- One of two folding blades on a spray drone's propeller that turns anticlockwise, seen from above.
- Propeller: 737 mm over the tips, 10 inch (254 mm) pitch.
- Thrust: 60 N from each blade at 4,070 rpm.
- Hub: the blade swings on a 10 mm vertical journal, 34 mm from the rotor's axis, between two washers 20 mm across and 6 mm apart, the upper one sprung.
- Stop: a 7 mm post stands 18 mm inboard of the journal. The blade must swing past straight, and about 100 degrees each way before it meets the post.
- Rotation alone pulls it straight.
- Rain, sunlight, spray mist, and the odd stalk.
- Blades of a pair must match closely in weight. Yearly need: 1,200.

Matched weight and a twisted section, 1,200 times a year, point to an injection mould; PA6-GF30 fills the thin edges.

The root is a 28 mm disc, 6 mm thick, with a 10.2 mm hole. Its 14 mm radius passes the post with 0.5 mm to spare; the straight shank beyond it meets the post as the stop.

Pitch falls from 19.5 degrees near the root to 6.5 at the tip; over the outer two thirds it is close to a 254 mm screw. The chord is widest, 61 mm, at 110 mm from the axis. The trailing edge stays at 0.9 mm so that it fills.

The blade weighs about 65 g, centred 169 mm out: 2.0 kN of pull, or 19 MPa across the eye. Bending is the weak spot. Lift alone would put about 130 MPa in the neck, 30 mm wide and 4.3 mm thick. The pull relieves much of it, which a spin test must prove.

The part in build123d (millimetres):

```python
"""CCW blade. The origin is on the journal's axis, 34 mm from the rotor's, at the root's mid-thickness; x points to the tip, y to the leading edge and z up."""

import functools
import math
from build123d import *

PROPELLER_D = 737  # 29 x 10 inch: 120 N at 4,070 rpm
PIVOT_X = 34
PIVOT_D = 10
PIVOT_PLAY = 0.2
ROOT_D, ROOT_T, SHANK_L = 28, 6, 5
BLADE_ROWS = ((SHANK_L, ROOT_D / 2, ROOT_D, 0, 0, ROOT_T, ROOT_T, ROOT_T), (20, 13.5, 30, 7, 0.3, 4.6, 3.8, 3.4), (40, 14, 40, 17, 1.4, 5, 2, 1.4), (58, 15, 55, 19.5, 2.7, 5, 1.2, 0.9),
              (76, 16, 61, 19, 3, 4.8, 1.2, 0.9), (108, 16.5, 59, 16, 3, 4.6, 1.2, 0.9), (155, 16.5, 54, 12, 2.7, 4.2, 1.2, 0.9), (212, 16, 47, 9.5, 2.4, 3.5, 1.1, 0.9),
              (270, 15, 39, 7.5, 2, 2.8, 1, 0.9), (313, 14, 33, 6.5, 1.6, 2.3, 1, 0.9), (PROPELLER_D / 2 - PIVOT_X, 8, 25, 6.5, 1.2, 1.8, 1, 0.9))
BLADE_STATIONS = ((0, 0, 0), (0.05, 0.46, 0.23), (0.14, 0.8, 0.58), (0.3, 1, 0.94), (0.55, 0.85, 0.94), (0.8, 0.45, 0.56), (1, 0, 0))  # shares of chord, thickness and camber
BLADE_RISE = (0, 0, -0.8, -1.4, -1.5, -1.3, -0.8, 0, 0.8, 1.4, 0)


def cos(degrees):
    return math.cos(math.radians(degrees))


def tan(degrees):
    return math.tan(math.radians(degrees))


def blade_mean_line(row, rise):
    """One row of the anticlockwise blade, from its leading to its trailing edge."""
    x, lead, chord, pitch, camber = row[:5]
    return [Vector(x, y, rise + y * tan(pitch) + camber * arched) for s, _, arched in BLADE_STATIONS for y in [lead - s * chord * cos(pitch)]]


def blade_curve(points):
    return Edge.make_spline(points, parameters=[s for s, _, _ in BLADE_STATIONS])


def blade_section(row, rise):
    thickness, nose, tail = row[5:]
    bulge = max(thickness - 0.7 * nose - 0.3 * tail, 0)
    halves = [Vector(0, 0, nose + (tail - nose) * s + bulge * full) / 2 for s, full, _ in BLADE_STATIONS]
    upper, lower = (blade_curve([point + half * way for point, half in zip(blade_mean_line(row, rise), halves)]) for way in (1, -1))
    return Face(Wire([upper, Edge.make_line(upper @ 1, lower @ 1), lower, Edge.make_line(lower @ 0, upper @ 0)]))


@functools.cache
def make_ccw_blade():
    with BuildPart() as blade:
        loft([blade_section(row, rise) for row, rise in zip(BLADE_ROWS, BLADE_RISE)])
        Cylinder(ROOT_D / 2, ROOT_T)
        Box(SHANK_L, ROOT_D, ROOT_T, align=(Align.MIN, Align.CENTER, Align.CENTER))
        Hole((PIVOT_D + PIVOT_PLAY) / 2)
    return blade.part


result = make_ccw_blade()
```
